- With the power off, a fitter presses this pin with a blunt tool to shift a solenoid valve.
- Datum: inner face of the steel plug it slides in; outward is positive.
- Plug: bore 6 right through to 14.5, with a counterbore 10 across from 0 to 2 on the oil side.
- The solenoid's armature lies at -3 and must be pushed to -5.5.
- The tube round the plug ends at 16.5. The pin must stay inside it, safe from knocks.
- An O-ring 3.5 x 1.5 on the pin keeps the oil in, over the whole travel.
- Oil at up to 160 bar pushes the pin outward with 450 N; it must not come out.
- 6,000 a year, two to a valve.

Oil pressure must not eject the pin, so it has a head on the oil side, 9 mm across and 2 mm thick, which rests in the counterbore. The shank is 5.95 mm in the 6 mm bore.

A length of 15.5 mm leaves the tip 1 mm proud of the plug and 1 mm inside the tube's end. After 5.5 mm of travel the tip is 4.5 mm down the bore, so the tool must be thinner than 6 mm.

The O-ring groove runs from 9 to 11.1 mm. Fully pressed, it lies at 3.5 to 5.6 mm, still inside the bore. Its 3.6 mm floor squeezes the cord by 20%. This is also the weakest section: oil on the ring pulls with 290 N over 10.2 mm², or 28 MPa, which is light for brass.

Brass C360 turns quickly, slides well on steel and needs no plating. The pin comes off the lathe in one setup.

The model, in CadQuery:

```python
"""Override pin."""

import cadquery as cq

OVERRIDE_D, OVERRIDE_L, OVERRIDE_HEAD, SLIP = 6, 15.5, (9, 2), 0.05
SEAL_W = 2.1
SEAL_DEPTH = 1.2
OVERRIDE_SEAL_AT = 9


def groove(d0, d1, z0, z1):
    return cq.Workplane("XY", origin=(0, 0, z0)).circle(d1 / 2).circle(d0 / 2).extrude(z1 - z0)


pin = (
    cq.Workplane("XY")
    .circle(OVERRIDE_HEAD[0] / 2)
    .extrude(OVERRIDE_HEAD[1])
    .faces(">Z")
    .workplane()
    .circle((OVERRIDE_D - SLIP) / 2)
    .extrude(OVERRIDE_L - OVERRIDE_HEAD[1])
    .faces(">Z")
    .edges()
    .chamfer(0.5)
    .cut(groove(OVERRIDE_D - 2 * SEAL_DEPTH, OVERRIDE_D, OVERRIDE_SEAL_AT, OVERRIDE_SEAL_AT + SEAL_W))
)

result = pin
```
